- The block ends the return swing of a heavy arm. It holds an adjustable buffer under a plate.
- Datum: the midpoint between two screw holes in the plate, 12 apart along x. They are Ø4.5 and counterbored from above; M4 screws reach 6.4 below the plate.
- Buffer: an M5 bolt with a shank 18 long, a head 2 thick and a urethane pad 6 thick, both Ø10. Its axis runs along y, 12.5 below the plate.
- The arm's lug stops with its face at y = -15.5.
- The buffer must be adjustable by a few tenths and lockable with a nut 2.5 thick. A key turns it from the shank's end.
- Load: about 820 N along y at each landing.
- Clean room, up to 60 °C. 120 a year.

The buffer's length along y sets the block's thickness. Pad and head reach from the lug's face at -15.5 to -7.5. A block 12 thick starts at -6 and leaves 1.5 behind the head for setting. Behind the block the nut takes 2.5, and 2 of the shank stand out for the key.

The load acts 12.5 below the plate, a moment of 820 x 12.5 = 10.3 N m. The block tips over its edge, 6 from the screws, so each of the two M4 screws takes about 850 N. Their threads are 8 deep and lie beside the buffer's bore, not over it.

The block is milled from 304, 20 wide and 22 high. Stainless steel keeps the M5 thread sound when the buffer is reset, without an insert, as long as it is greased: the bolt is of 304 too, and dry the two can gall. A film of PFPE grease suits the clean room. The two lower edges are chamfered by 3.

The part in CadQuery (millimetres):

```python
"""Stop block. Its lower face is z = 0 and the plate's underside z = 22; x and y are the brief's."""

import cadquery as cq

PITCH = {2: 0.4, 3: 0.5, 4: 0.7, 5: 0.8, 6: 1, 8: 1.25}
BLIND = {2: 5, 3: 7, 4: 8, 5: 8.5, 6: 10}  # the usual depth of a blind thread
LIFT_Z = 150
CRANK_Z = 110
CRANK_H = 22
STOP_W = 20
STOP_T = 12
STOP_Z = 128
STOP_SCREWS = 12
CAM_Z = CRANK_Z + CRANK_H
LOBE_T = 11
STOP_BOLT_Z = CAM_Z + LOBE_T / 2


def tap(places, d, depth=None):
    """A blind thread, its core hole two pitches deeper."""
    depth = depth or BLIND[d]
    return places.cboreHole(d - PITCH[d], d, depth, depth + 2 * PITCH[d])


height = LIFT_Z - STOP_Z
block = (
    cq.Workplane("XY")
    .box(STOP_W, STOP_T, height, centered=(True, True, False))
    .edges("|Y and <Z")
    .chamfer(3)
    .faces(">Y")
    .workplane(origin=(0, 0, STOP_BOLT_Z - STOP_Z))
    .hole(5)
)
block = tap(
    block.faces(">Z").workplane(origin=(0, 0, 0)).rarray(STOP_SCREWS, 1, 2, 1),
    4,
)

result = block
```
